Rear housing of a servo motor, 20,000 a year: holds brake, rear bearing and encoder. Z runs backward from the front joint; angles seen from behind, 0° right, 90° up.

- Front housing: bore 54.6; M3 threads R30 at 60/150/240/330°; 2 mm dowel R29.7 at 38°.
- Brake: 48 diameter, back at Z17; M3 screws R21.2 at 30/150/270°.
- Earth: M3 at R21, 108°; 2.4 mm terminal barrel enters at R22, 90°.
- Bearing: 26 × 8 from Z19, fixed both ways.
- Encoder: seat Z30, centred in the bearing bore; M2 R15.3 at 70/160/190/310/340°; 2 mm peg R15.3 at 280°.
- Cover: joint Z28; lip 50 × 2; M3 R30 at 30/120/210/300°.

Outline as neighbours: 60 across flats, faces 39.4 wide, corners grooved to 20.3/20.3, R4.5. Bearing load 78 N radial, 74 N axial; brake torque 1.7 Nm. IP67, 80 °C.

Everything here hangs on one axis, and the outside must flush with two neighbours. A die casting in A380 gives the outline; four slides form it, so the flats carry no draft. Turning from both ends gives the seats.

A 5.5 mm spigot enters the front bore with 0.05 mm of play and carries a groove, 1.4 × 0.8 mm, for a 1 mm O-ring. The cover's ring has a groove of the same section in the rear face. All screws on R30 pass outside these rings.

A 5 mm wall separates brake and encoder. The bearing stops against 2 mm of it in front and a circlip in a 27.2 mm groove behind. The bearing boss, 34.4 mm across, rises past the joint to Z30 and takes the encoder's threads in its end face.

The brake is centred by a short 48.2 mm seat only 1.3 mm deep; the rest of the bore is wider. Tapered pins core out the thick lobes from the front, and the front joint's screw holes are drilled on from them.

CAD program (build123d, mm):

```python
"""Brake housing. Z = 0 is the front joint. Names in _AT count from the motor's flange face, 74 mm further forward; only GLAND_AT is a Z."""

import math
from build123d import *

FRAME = 60
HALF = FRAME / 2
LOBE_TIP, LOBE_ROOT, LOBE_R, GROOVE_R = 19.7, 20.3, 3, 4.5
BRAKE_HOUSING_AT, COVER_AT, BACK_AT = 74, 102, 121
SEAM = 0.25
SCREW_R = 30
COVER_SCREWS = (30, 120, 210, 300)
HOUSING_SCREWS = (60, 150, 240, 330)
BRAKE_HOUSING_L, COVER_L = COVER_AT - BRAKE_HOUSING_AT, BACK_AT - COVER_AT
RECESS_DEEP = 4.7
CORNER_R = 3.5
BREAK, ROOT, FINE = 0.3, 0.4, 0.25
BEARING_SLIP = 0.01
SLIP = 0.05
LOOSE = 0.2
PITCH = {1.6: 0.35, 2: 0.4, 3: 0.5, 4: 0.7, 5: 0.8}
CLEARANCE = {1.6: 1.8, 2: 2.3, 3: 3.4}
DRILL_POINT = 140
REAR_BEARING, REAR_BEARING_AT = (10, 26, 8), 93  # ISO 15 bearing 6000
END_AT = 104
BORE_CLIP = (27.2, 1.2)  # groove and thickness of circlip DIN 472 - 26
CLIP_AT = REAR_BEARING_AT + REAR_BEARING[2]
REGISTER_D = 54.6
SPIGOT_L = 5.5
GLAND_W = 1.4
GLAND_DEEP = 0.8
GLAND_AT = -3.2
LIP_D = 50
LIP_L = 2
END_WALL_T, BEARING_SHOULDER_D, BOSS_D = 5, 22.5, 34.4
DOWEL_D = 2
DOWEL_L = 6
DOWEL_R = 29.7
DOWEL_ANGLE = 38
COVER_SCREW_L = 20
BRAKE_D = 48
BRAKE_BACK_AT = 91
BRAKE_R = 21.2
BRAKE_SCREWS = (30, 150, 270)
REAR_FLOOR_AT = BRAKE_BACK_AT + END_WALL_T
EARTH_WAY_Y = 22
EARTH_WAY_D = 3.2
EARTH_R = 21
EARTH_ANGLE = 108
ENCODER_TURN = 160  # turns the encoder's screw and peg holes about the axis
CARRIER_T = 1.5
FEET, FOOT_SCREW_L, PEG_D, PEG_L, PEG_ANGLE = (0, 180), 5, 2, 1.5, 120
POST_R = 15.3
POSTS = (30, 150, 270)


def polar(radius, angle):
    return radius * math.cos(math.radians(angle)), radius * math.sin(math.radians(angle))


def turn(corners, angle):
    """Corners (x, y) or (x, y, radius), turned about the origin."""
    c, s = polar(1, angle)
    return [(x * c - y * s, x * s + y * c, *rest) for x, y, *rest in corners]


def lean(height, angle):
    return height * math.tan(math.radians(angle))


def outline(corners, plane=Plane.XY):
    """A polygon whose corners (x, y, radius) are rounded."""
    with BuildSketch() as sketch:
        with BuildLine():
            Polyline([corner[:2] for corner in corners], close=True)
        make_face()
        for x, y, radius in (corner for corner in corners if len(corner) > 2):
            fillet(sketch.vertices().sort_by_distance((x, y, 0))[0], radius)
    return plane * sketch.sketch_local


def half_section(corners):
    """Corners (r, z) or (r, z, radius) of a piece that is revolved about Z."""
    return outline(corners, Plane.XZ)


def drilled_depth(thread, length):
    """The tap's lead and the room under it come on top of the thread's length."""
    return length + 2 * PITCH[thread]


def blind_hole(diameter, depth):
    """A drilled hole that goes down from the origin."""
    r = diameter / 2
    with BuildPart() as hole:
        revolve(half_section([(0, 0), (r, 0), (r, -depth), (0, -depth - lean(r, 90 - DRILL_POINT / 2))]), Axis.Z)
    return hole.part


def tapped_hole(thread, length):
    """A blind metric thread that goes down from the origin."""
    with BuildPart() as hole:
        add(blind_hole(thread - PITCH[thread], drilled_depth(thread, length)))
        Cylinder(thread / 2, length, align=(Align.CENTER, Align.CENTER, Align.MAX))
    return hole.part


def on_circle(radius, angles, z=0, facing=1):
    """Places on a bolt circle; facing=-1 for holes that enter a front face."""
    return [Pos(*polar(radius, angle), z) * Rot(90 - 90 * facing, 0, 0) for angle in angles]


def body_corners(filled=False):
    """The body's outline, with a groove in each corner. filled: the first corner has no groove; not used for this part."""
    groove = [(HALF, LOBE_TIP, LOBE_R), (LOBE_ROOT, LOBE_ROOT, GROOVE_R), (LOBE_TIP, HALF, LOBE_R)]
    return ([(HALF, HALF, CORNER_R)] if filled else groove) + [corner for angle in (90, 180, 270) for corner in turn(groove, angle)]


def end_edges(part, end):
    return part.faces().filter_by(Plane.XY).sort_by(Axis.Z)[end].outer_wire().edges()


COVER_THREAD_L = COVER_SCREW_L - COVER_L + RECESS_DEEP + 1.5
DOWEL_DEEP = DOWEL_L / 2 + 1


def in_brake_housing(station):
    return station - BRAKE_HOUSING_AT


SPIGOT_R, BRAKE_FLOOR, REAR_FLOOR, BOSS_TOP = (REGISTER_D - SLIP) / 2, in_brake_housing(BRAKE_BACK_AT), in_brake_housing(REAR_FLOOR_AT), in_brake_housing(END_AT)
SPIGOT = [(SPIGOT_R - 0.5, -SPIGOT_L), (SPIGOT_R, 0.8 - SPIGOT_L), (SPIGOT_R, 0, ROOT), (SPIGOT_R + 1, 0)]
BRAKE_ROOM = [(BRAKE_D / 2 + 1.2, -SPIGOT_L), (BRAKE_D / 2 + 0.5, BRAKE_FLOOR - 2)]
BRAKE_SEAT = [((BRAKE_D + LOOSE) / 2, BRAKE_FLOOR - 1.3), ((BRAKE_D + LOOSE) / 2, BRAKE_FLOOR, FINE), (BEARING_SHOULDER_D / 2, BRAKE_FLOOR)]
LOCATING_R = (REAR_BEARING[1] + BEARING_SLIP) / 2
REAR_SEAT = [(BEARING_SHOULDER_D / 2, in_brake_housing(REAR_BEARING_AT)), (LOCATING_R, in_brake_housing(REAR_BEARING_AT), FINE), (LOCATING_R, BOSS_TOP - BREAK), (LOCATING_R + BREAK, BOSS_TOP)]
REAR_ROOM = [(BOSS_D / 2, BOSS_TOP), (BOSS_D / 2 + 0.5, REAR_FLOOR, 0.5), (LIP_D / 2 - 0.55, REAR_FLOOR, 0.5), (LIP_D / 2 - 0.35, BRAKE_HOUSING_L - LIP_L - 0.5)]
LIP_SEAT = [(LIP_D / 2, BRAKE_HOUSING_L - LIP_L - 0.5, FINE), (LIP_D / 2, BRAKE_HOUSING_L - GLAND_DEEP), (LIP_D / 2 + GLAND_W, BRAKE_HOUSING_L - GLAND_DEEP, FINE), (LIP_D / 2 + GLAND_W, BRAKE_HOUSING_L)]
BORE_GROOVE = (in_brake_housing(CLIP_AT) - SLIP, BORE_CLIP[1] + 2 * SLIP)
CARRIER_SCREWS = [angle + ENCODER_TURN for angle in POSTS]
FOOT_SCREWS = [angle + ENCODER_TURN for angle in FEET]
CARRIER_THREAD_L = FOOT_SCREW_L - CARRIER_T + 0.8


def core_pin(root, tip, length):
    """A tapered cored hole that goes down from the origin."""
    with BuildPart() as pin:
        Cone(tip / 2, root / 2, length, align=(Align.CENTER, Align.CENTER, Align.MAX))
    return pin.part


def brake_housing_pins():
    """Core out the thick ends of the lobes from the front; the front joint's screw holes are drilled on from them, and the cover's threads end short of them."""
    with BuildPart() as pins:
        with Locations(on_circle(SCREW_R, HOUSING_SCREWS + COVER_SCREWS, -1, -1)):
            add(core_pin(4, 2.7, 18))
    return pins.part


def brake_housing_body():
    with BuildPart() as body:
        extrude(outline(body_corners()), BRAKE_HOUSING_L, dir=(0, 0, 1))
        chamfer([*end_edges(body, 0), *end_edges(body, -1)], SEAM)
    return body.part


with BuildPart() as housing:
    add(brake_housing_body())
    Cylinder(SPIGOT[-1][0], 3 * BRAKE_HOUSING_L, mode=Mode.SUBTRACT)
    revolve(half_section(SPIGOT[::-1] + BRAKE_ROOM + BRAKE_SEAT + REAR_SEAT + REAR_ROOM + LIP_SEAT + [(SPIGOT[-1][0], BRAKE_HOUSING_L)]), Axis.Z)
    with BuildSketch(Plane.XY.offset(GLAND_AT)):
        Circle(REGISTER_D / 2)
        Circle(REGISTER_D / 2 - GLAND_DEEP, mode=Mode.SUBTRACT)
    extrude(amount=GLAND_W, mode=Mode.SUBTRACT)
    with BuildSketch(Plane.XY.offset(BORE_GROOVE[0])):
        Circle(BORE_CLIP[0] / 2)
    extrude(amount=BORE_GROOVE[1], mode=Mode.SUBTRACT)
    add(brake_housing_pins(), mode=Mode.SUBTRACT)
    with Locations(on_circle(SCREW_R, HOUSING_SCREWS)):
        Hole(CLEARANCE[3] / 2)
    with Locations(on_circle(SCREW_R, COVER_SCREWS, BRAKE_HOUSING_L)):
        add(tapped_hole(3, COVER_THREAD_L), mode=Mode.SUBTRACT)
    with Locations(on_circle(DOWEL_R, [DOWEL_ANGLE], 0, -1)):
        add(blind_hole(DOWEL_D, DOWEL_DEEP), mode=Mode.SUBTRACT)
    with Locations(on_circle(POST_R, CARRIER_SCREWS + FOOT_SCREWS, BOSS_TOP)):
        add(tapped_hole(2, CARRIER_THREAD_L), mode=Mode.SUBTRACT)
    with Locations(on_circle(POST_R, [PEG_ANGLE + ENCODER_TURN], BOSS_TOP)):
        add(blind_hole(PEG_D, PEG_L + 0.5), mode=Mode.SUBTRACT)
    with Locations(on_circle(BRAKE_R, BRAKE_SCREWS)):
        Hole(CLEARANCE[3] / 2)
    with Locations(on_circle(EARTH_R, [EARTH_ANGLE])):
        Hole(3 / 2)
    with Locations((0, EARTH_WAY_Y)):
        Hole(EARTH_WAY_D / 2)

result = housing.part
```
